- Holds a position switch on the end face of a gripper, looking down at a target on the jaw.
- Datum: that end face, x 0, with y across it and z along the switch, 0 at the height of the two threads.
- The face has two M2 threads at y ±5.6. Cap-screw heads are Ø3.8 and 2 high.
- The switch sits in a slit round sleeve, Ø6.03 outside when free and 7.5 long, which closes to Ø6. Its axis must lie at x 4, y 0.
- The sleeve must turn for adjustment while the holder stays firmly in place, then be locked.
- Room: x to 10, y ±13, z -8 to 13. Nothing may stand out where a passing finger could catch it.
- Light loads, only cable pull; vibration from fast strokes.
- 2,000 a year.

Two screws have to do two separate jobs: one holds the block, the other pinches the sleeve. A 1 mm slit through the 6 mm bore divides the block into an inner and an outer leg, joined at one end by a bridge of 1.6 mm, thinned to 1.3 mm at mid-height, where the nearer screw's seat cuts into it.

The screw near the bridge sits in a seat 6 mm deep. Its head passes through the outer leg and bears on the inner one alone, so the block stays tight whatever the other screw does. That one sits 2.1 mm deep in the free end of the outer leg and draws it towards the gripper, closing the bore. Both heads lie below the surface.

The block is 8 x 18 x 7.8 mm, which leaves 1 mm of wall beside the bore and covers the whole sleeve. It is milled from 7075-T6, strong enough for the thin bridge to flex. The bore is reamed before the slit is cut, and black anodising finishes it.

The model, in FreeCAD:

```python
"""Sensor clamp. Here x 0 is the axis of the bore; the gripper's end face lies at x -4."""

import FreeCAD as App
import Part
from FreeCAD import Vector

CLEAR = {1.6: 1.8, 2: 2.4, 2.5: 2.9, 3: 3.4}  # ISO 273 clearance holes
BREAK = 0.2
LEAD_IN = 0.3
CLAMP_W = 8
CLAMP_L = 18
CLAMP_H = 7.8
CLAMP_BORE, SLIT_W, SLIT_END = 6, 1, -7.4
CLAMP_SCREW_Y = 5.6
CLAMP_M = 2
CLAMP_SEAT_D = 4.2
FIX_SEAT = 6
PINCH_SEAT = 2.1

x, y, z = CLAMP_W / 2, CLAMP_L / 2, CLAMP_H / 2
plan = Part.makePolygon([
    Vector(-x + LEAD_IN, -y, -z),
    Vector(x - LEAD_IN, -y, -z),
    Vector(x, -y + LEAD_IN, -z),
    Vector(x, y - LEAD_IN, -z),
    Vector(x - LEAD_IN, y, -z),
    Vector(-x + LEAD_IN, y, -z),
    Vector(-x, y - LEAD_IN, -z),
    Vector(-x, -y + LEAD_IN, -z),
    Vector(-x + LEAD_IN, -y, -z),
])
clamp = Part.Face(plan).extrude(Vector(0, 0, CLAMP_H))
clamp = clamp.cut(Part.makeCylinder(CLAMP_BORE / 2, CLAMP_H + 2, Vector(0, 0, -z - 1)))
rims = [e for e in clamp.Edges if abs(abs(e.CenterOfMass.z) - z) < 1e-4]
clamp = clamp.makeChamfer(BREAK, rims)

clamp = clamp.cut(Part.makeBox(SLIT_W, CLAMP_L, CLAMP_H, Vector(-SLIT_W / 2, SLIT_END, -z)))

for screw_y, seat in ((-CLAMP_SCREW_Y, FIX_SEAT), (CLAMP_SCREW_Y, PINCH_SEAT)):
    head = Vector(x, screw_y, 0)
    clamp = clamp.cut(Part.makeCylinder(CLEAR[CLAMP_M] / 2, CLAMP_W + 1, head, Vector(-1, 0, 0)))
    clamp = clamp.cut(Part.makeCylinder(CLAMP_SEAT_D / 2, seat, head, Vector(-1, 0, 0)))

result = clamp.removeSplitter()
Part.show(result)
```
